A laser's delivery fibre runs in a soft 40 mm sleeve, together with hoses and leads, over the top of two poles and hangs down on both sides. Design the surface that it lies on; 240 a year. The fibre is 10 mm thick, may lie anywhere in the sleeve, and must never bend tighter than 100 mm radius. Two upright side plates, 120 mm long with their inner faces 50 mm apart, guide the sleeve and hold this surface between them. About 20 N of sleeve rests on it, and one side sways as the machine moves.

The fibre may lie at the very bottom of the sleeve, so the surface itself needs the 100 mm radius. The fibre's middle then runs at 105 mm or more, wherever it lies in the sleeve, as long as the sleeve rests on the surface.

A laser-cut strip of 2 mm DC01, rolled to that radius, is the simplest way to get it. It is 50 mm wide, to fill the space between the side plates, and can be welded along both edges. Held like that, 20 N means nothing to it.

The arc spans 180 degrees, 200 mm across, so the sleeve leaves each end pointing straight down. An arc of 66 degrees, a chord of 109 mm, would end inside the 120 mm side plates, but a sleeve that hangs straight down would have another 57 degrees to turn beyond each end, and a soft one can fold over the rim there, tighter than 100 mm.

The half circle stands 40 mm out of the 120 mm side plates at each end, where nothing would guide the swaying sleeve. Their designer is therefore asked to lengthen them to 250 mm and to bring them down to the strip's ends, 100 mm below its top. They then reach 25 mm beyond the strip there, past the middle of the 40 mm sleeve. The model below doesn't include the side plates. The strip is tumbled before welding, so no sharp rim rubs the swaying sleeve.

The model, in CadQuery:

```python
"""Saddle bed."""

import cadquery as cq

SADDLE_W = 50
SADDLE_T = 2
BED_R = 100


def make_saddle_bed():
    # a half circle: the sleeve leaves it straight down
    return (
        cq.Workplane("XZ")
        .moveTo(-BED_R, 0)
        .threePointArc((0, BED_R), (BED_R, 0))
        .lineTo(BED_R - SADDLE_T, 0)
        .threePointArc((0, BED_R - SADDLE_T), (-(BED_R - SADDLE_T), 0))
        .close()
        .extrude(SADDLE_W / 2, both=True)
    )


result = make_saddle_bed()
```
